This link carries a robot's wrist so that the roll axis passes through the wrist's centre. Datum: roll axis Z, with z = 0 at the elbow axis; the wrist bends about a line along X at z = 179.
- Below: a flange with a 26.98 nose ending at z = 68 and a 45 rim at z = 66.2. Eight M2.5 screws on a 22.5 circle, at 15° to each side of X and Y, must be reachable from +Z; 2 mm dowel at (-4.95, 4.95).
- Wrist drive: body 40 across, put in from -X; mounting face x = -39, output ring 27 across to x = -33, board at x = -100. Eight M2 threads on a 35.5 circle, first at 37.5° from +Y toward +Z; dowel at 37.5° toward -Z.
- Wrist: 45 across, from x = -34.5. It carries a ring, 72.5 across, out to 91 from the bend axis, and swings 140° each way.
- Five wires, a 2.9 mm bundle, run hidden from the roll axis to the drive's back.
- A printed cover closes the wires' way and the drive's back, on four M2 screws in this link and three in the drive. A bought cap for a 30 hole, its head 32 across and 1.2 thick, closes the link above the flange's screws, flush.
- Bending 4 N m at the flange. 300 a year.

The wrist occupies the roll axis, so the link has to go round it. I let it leave the hub sideways and rise in a bow with a hollow of 59 radius. Just below the drive's barrel its inner face is 67 from the roll axis. The ring reaches 36, which leaves about 30 there. Near the hub, with the wrist bent right back, only a few millimetres are left. That can trap a finger: past about 124° the gap is under 25, and at 140° it is about 5. The shape alone doesn't cure this, so I ask the controller's designer to hold the wrist drive to 5 N m and 30° a second beyond 124° to either side, and to back it off when it meets that torque, so that it lets the finger go. The robot mustn't run until its controller does both. A finger is caught 67 to 82 from the bend axis, where that is 75 to 60 N. The weight of the wrist and a 1 kg load, about 1.7 N m, can press the same way, which makes 100 N at most; ISO/TS 15066 allows 140 N on a trapped finger.

The hub is a cup, 45 across with a 30 bore. Its floor is 3 thick, and a driver reaches all eight screws from above. At the other end a barrel takes the drive in a 40 seat behind a 4 mm lip, and is open at the back.

The wires leave the hub through an 8 mm hole in its wall and follow a channel, 10 wide, along the outside of the bow, with 5 mm of metal under it. The bow narrows from the hub's width to about 30. Near the hub it is 37 wide and 11.7 deep, and 4 N m gives less than 10 MPa there. Curves and pockets like these suit investment casting in A356, with the seats machined afterwards.

CAD program (CadQuery, mm):

```python
"""Forearm. J1 to J6 are the robot's axes, counted from the table: J3 is the elbow axis, J4 the roll axis, J5 the wrist's bend."""

import math
import cadquery as cq

J3_SEAM = 35  # from the J4 axis; the J5 seam lies as far from the J6 axis
J4_SEAM = 62  # from the J3 axis; the J6 seam lies as far from the J5 axis
FOREARM = 179  # J3 to J5
SEAM = 0.5  # running gap between two links
PITCH = {2: 0.4, 2.5: 0.45, 3: 0.5, 4: 0.7, 6: 1, 16: 1.5}
CLEAR = {2: 2.4, 2.5: 2.9, 3: 3.4, 4: 4.5, 6: 6.6}
COUNTERBORE = {2: 4.2, 2.5: 5, 3: 6}


class DOWEL:  # clocks a part that a pilot centres
    hole = 2.1


LEAD_IN = 0.3
CAST_FILLET = 1


def circle(pcd, n, start=0.0):
    """n places on a bolt circle."""
    return [(pcd / 2 * math.cos(a), pcd / 2 * math.sin(a)) for a in (math.radians(start + 360 * k / n) for k in range(n))]


def pair(x, y):
    return [(-x, y), (x, y)]


OUT_PROUD = 2  # the output ring stands out of the seam, and is the pilot of the next link
SEAT = 12  # length of the H7 seat behind a link's lip
WIRE_HOLE = 9  # in the floor of a link; the bus plugs pass it


class BUSH:  # grips the bus wires, which are 2.9 across as a bundle
    hole = 8


THROUGH_WAYS = [22.5 + 45 * k for k in range(8)]


class SMALL:
    """A frame size: its sizes, and those that follow from them."""

    d = 40
    pcd = 35.5
    m = 2
    lip = 4
    ring = 27
    out_pcd = 22.5
    out_dowel = circle(14, 1, 45)
    out_m = 2.5
    out_floor = 3
    room = d + 0.3  # bored; so thin an air gap lets the motor's heat into the link
    lip_bore = ring + 1
    head_z = m + 0.2
    mount = circle(pcd, 8, THROUGH_WAYS[0] - 15)
    mount_dowel = circle(pcd, 8, THROUGH_WAYS[0] + 15)[:1]
    out = circle(out_pcd, 4, -15) + circle(out_pcd, 4, 15)


class ELBOW:
    d = 45


class CAP:
    m = 2


class FLANGE:
    thick = 4


FLANGE_TOP = J4_SEAM + SEAM + FLANGE.thick


class HUB:
    bore = 30
    floor = J4_SEAM + FLANGE.thick + OUT_PROUD + SMALL.out_floor


class HUB_CAP:
    head = 32
    thick = 1.2
    play = 0.4


class BOW:
    top = 92
    centre = -8
    radius = 59
    taper = 5.6
    edge = 6
    crown = 3.4
    blend = 7
    under = 77.5
    rebate = 41


BOW_PARTING = ((-87, 168), (-80, 138), (-65.5, 110.5), (-39, 87.5), (BOW.centre, 80.5))
BOW_OUTSIDE = ((-101, 168), (-92, 145), (-76, 112.5), (-50, 86.5), (BOW.centre, BOW.under))
HEAD_END = -105  # of the cover over J5
HEAD_EDGE = 4.5


class CHANNEL:  # the wires' way; they enter it by a bush in the hub's wall
    wide = 10
    floor = 5
    start = -18
    end = 155
    low = 77.5
    mouth = 83


class STRIP_SCREWS:
    y = 9.5
    z = 148
    seat = -86.5
    spot = -82
    tip = -77


class UNDER_SCREWS:
    y = 11
    x = -41
    seat = 84.7
    spot = 89.5
    tip = 93.5


def outline(*corners):
    """The points of a turned outline from (diameter, z) corners; a third number is the chamfer there."""
    points = []
    for k, (d, z, *chamfered) in enumerate(corners):
        if not chamfered:
            points.append((d, z))
            continue
        for other in (corners[k - 1], corners[(k + 1) % len(corners)]):
            share = chamfered[0] / math.hypot((other[0] - d) / 2, other[1] - z)
            points.append((d + (other[0] - d) * share, z + (other[1] - z) * share))
    return points


def turned(*corners):
    """The half section revolved about z."""
    points = [(d / 2, z) for d, z in outline(*corners)]
    return cq.Workplane("XZ").polyline(points).close().revolve(360, (0, 0, 0), (0, 1, 0))


def placed(body, frame):
    return cq.Workplane(obj=body.val().moved(cq.Location(frame)))


def holes(frame, spots, d, z0, z1):
    """Cylinders along the frame's z, to cut as holes."""
    return cq.Workplane(frame).workplane(offset=min(z0, z1)).pushPoints(spots).circle(d / 2).extrude(abs(z1 - z0))


def tapped(frame, spots, m, z0, z1):
    """Blind threads from z0 to z1, drilled three pitches deeper."""
    drilled = holes(frame, spots, m - PITCH[m], z0, z1 + math.copysign(3 * PITCH[m], z1 - z0))
    return holes(frame, spots, m, z0, z1).union(drilled)


def mount_holes(j, frame):
    """The holes in a link's lip that hold its module."""
    return (
        holes(frame, j.mount, CLEAR[j.m], 0, j.lip)
        .union(holes(frame, j.mount, COUNTERBORE[j.m], 0, j.head_z))
        .union(holes(frame, j.mount_dowel, DOWEL.hole, 0, j.lip))
    )


def module_room(j, length):
    """The bored room for a module behind a link's lip, its seat, and the hole in the lip."""
    return turned((0, -5), (j.lip_bore, -5), (j.lip_bore, j.lip), (j.d, j.lip), (j.d, j.lip + SEAT), (j.room, j.lip + SEAT), (j.room, length), (0, length))


def output_face(j, frame):
    """Pilot recess, screw holes, dowel hole and wire hole by which a link sits on a module's output."""
    floor = -OUT_PROUD - j.out_floor
    lead_in = turned((0, -SEAM - LEAD_IN), (j.ring, -SEAM - LEAD_IN), (j.ring + 2 * LEAD_IN, -SEAM), (0, -SEAM))
    return (
        holes(frame, [(0, 0)], j.ring, -OUT_PROUD, 0)
        .union(placed(lead_in, frame))
        .union(holes(frame, [(0, 0)], WIRE_HOLE, floor, 0))
        .union(holes(frame, j.out, CLEAR[j.out_m], floor, 0))
        .union(holes(frame, j.out_dowel, DOWEL.hole, floor, 0))
    )


def break_rim(d, frame, z=0.0):
    """Chamfers the rim of a link's end face: the seam at z = 0, or the foot across the gap from it."""
    rim = turned((d - 2 * LEAD_IN, z), (d + 0.2, z), (d + 0.2, z + math.copysign(LEAD_IN + 0.1, z)))
    return placed(rim, frame)


TABLE = cq.Plane.named("XY")
FOREARM_FOOT = cq.Plane((0, 0, J4_SEAM + FLANGE.thick), (-1, 0, 0), (0, 0, -1))  # its dowel lies opposite the output's
FOREARM_SEAT = cq.Plane((-J3_SEAM, 0, FOREARM), (0, 1, 0), (-1, 0, 0))
ALONG_J5 = cq.Plane((0, 0, 0), (0, 1, 0), (1, 0, 0))  # its x and y are the forearm's y and z; its z is x
CHANNEL_MOUTH = cq.Plane((0, 0, CHANNEL.mouth), (0, 1, 0), (1, 0, 0))
BOW_CENTRE_Z = BOW.top + BOW.radius
COLLAR_Z = FLANGE_TOP


def bow_middle(radius):
    """The point halfway along a quarter arc about the bow's centre."""
    return (BOW.centre - radius * math.sqrt(0.5), BOW_CENTRE_Z - radius * math.sqrt(0.5))


def forearm_skin():
    """Forearm and cover as one solid: a bow that widens toward its hub, and the barrel of J5."""
    r, taper, inside = ELBOW.d / 2, math.radians(BOW.taper), BOW.centre - BOW.radius
    x, y = -r * math.sin(taper), r * math.cos(taper)
    end = y - (x - HEAD_END) * math.tan(taper)
    plan = (
        cq.Workplane("XY", origin=(0, 0, COLLAR_Z))
        .moveTo(x, -y)
        .threePointArc((r, 0), (x, y))
        .lineTo(HEAD_END, end)
        .lineTo(HEAD_END, -end)
        .close()
        .extrude(FOREARM)
    )
    side = (
        cq.Workplane("XZ", origin=(0, 2 * r, 0))
        .spline(BOW_OUTSIDE, tangents=((0.33, -0.94), (1, 0)))
        .lineTo(2 * r, BOW.under)
        .lineTo(2 * r, BOW.top)
        .lineTo(BOW.centre, BOW.top)
        .threePointArc(bow_middle(BOW.radius), (inside, BOW_CENTRE_Z))
        .lineTo(inside, FOREARM)
        .lineTo(BOW_OUTSIDE[0][0], FOREARM)
        .close()
        .extrude(4 * r)
    )
    skin = plan.intersect(side)
    # the two long edges of the hollow, then those of the outside
    skin = skin.faces("%CYLINDER").edges().sort(lambda e: e.Length())[-2:].fillet(BOW.edge)
    skin = skin.faces("%EXTRUSION").edges().sort(lambda e: e.Length())[-2:].fillet(BOW.crown)
    barrel = (
        cq.Workplane("YZ", origin=(HEAD_END, 0, FOREARM))
        .circle(r)
        .extrude(-J3_SEAM - HEAD_END)
        .edges("<X")
        .fillet(HEAD_EDGE)
    )
    # where the bow runs into the barrel
    meeting = cq.selectors.BoxSelector((HEAD_END, 1 - r, BOW_CENTRE_Z + 1), (-J3_SEAM - 1, r - 1, FOREARM), boundingbox=True)
    skin = skin.union(barrel).edges(meeting).fillet(BOW.blend)
    return skin.union(holes(TABLE, [(0, 0)], ELBOW.d, COLLAR_Z, BOW.under + BOW.crown + 1))


def cover_zone():
    """All that lies on the cover's side of the parting. Its two tips lie free in a rebate round the hub."""
    far, low, high = HEAD_END - 20, BOW.under - 0.5, FOREARM + ELBOW.d
    zone = (
        cq.Workplane("XZ")
        .spline(BOW_PARTING, tangents=((0.16, -0.99), (1, 0)))
        .lineTo(BOW.centre, low)
        .lineTo(far, low)
        .lineTo(far, high)
        .lineTo(BOW_PARTING[0][0], high)
        .close()
        .extrude(ELBOW.d, both=True)
    )
    return zone.cut(holes(TABLE, [(0, 0)], BOW.rebate, COLLAR_Z, BOW.top))


def forearm_rooms():
    """The hub's hollow with the ledge for its cap, the wires' channel along the bow, and the room for J5."""
    floor, far = BOW.radius + CHANNEL.floor, HEAD_END - 40
    seat, ledge, high = HUB_CAP.head + HUB_CAP.play, BOW.top - HUB_CAP.thick, FOREARM + ELBOW.d
    hub = (
        turned((0, HUB.floor), (HUB.bore, HUB.floor), (HUB.bore, ledge, LEAD_IN), (seat, ledge), (seat, high), (0, high))
        .faces("<Z")
        .edges()
        .fillet(CAST_FILLET)
    )
    channel = (
        cq.Workplane("XZ", origin=(0, CHANNEL.wide / 2, 0))
        .moveTo(BOW.centre, BOW.top - CHANNEL.floor)
        .lineTo(0, BOW.top - CHANNEL.floor)
        .lineTo(0, CHANNEL.low)
        .lineTo(far, CHANNEL.low)
        .lineTo(far, CHANNEL.end)
        .lineTo(BOW.centre - floor, CHANNEL.end)
        .lineTo(BOW.centre - floor, BOW_CENTRE_Z)
        .threePointArc(bow_middle(floor), (BOW.centre, BOW.top - CHANNEL.floor))
        .close()
        .extrude(CHANNEL.wide)
        .edges("not |Y")
        .fillet(CAST_FILLET)
    )
    beyond = cq.Workplane("XY", origin=(CHANNEL.start, 0, 0)).box(FOREARM, FOREARM, FOREARM, centered=(False, True, False))
    channel = channel.cut(beyond).faces(">X").edges().fillet(CAST_FILLET / 2)
    return hub, channel, placed(module_room(SMALL, -far - J3_SEAM), FOREARM_SEAT)


def forearm_casting():
    casting = forearm_skin().cut(cover_zone())
    for room in forearm_rooms():
        casting = casting.cut(room)
    return casting


STRIP_HOLES = pair(STRIP_SCREWS.y, STRIP_SCREWS.z)
UNDER_HOLES = [(UNDER_SCREWS.x, side * UNDER_SCREWS.y) for side in (-1, 1)]
SPOT_D = 4

forearm = (
    forearm_casting()
    .cut(mount_holes(SMALL, FOREARM_SEAT))
    .cut(break_rim(ELBOW.d, FOREARM_SEAT))
    .cut(output_face(SMALL, FOREARM_FOOT))
    .cut(break_rim(ELBOW.d, FOREARM_FOOT, -SEAM))
    .cut(holes(CHANNEL_MOUTH, [(0, 0)], BUSH.hole, CHANNEL.start, 0))
    .cut(holes(ALONG_J5, STRIP_HOLES, SPOT_D, STRIP_SCREWS.seat, STRIP_SCREWS.spot))
    .cut(tapped(ALONG_J5, STRIP_HOLES, CAP.m, STRIP_SCREWS.spot, STRIP_SCREWS.tip))
    .cut(holes(TABLE, UNDER_HOLES, SPOT_D, UNDER_SCREWS.seat, UNDER_SCREWS.spot))
    .cut(tapped(TABLE, UNDER_HOLES, CAP.m, UNDER_SCREWS.spot, UNDER_SCREWS.tip))
)

result = forearm
```
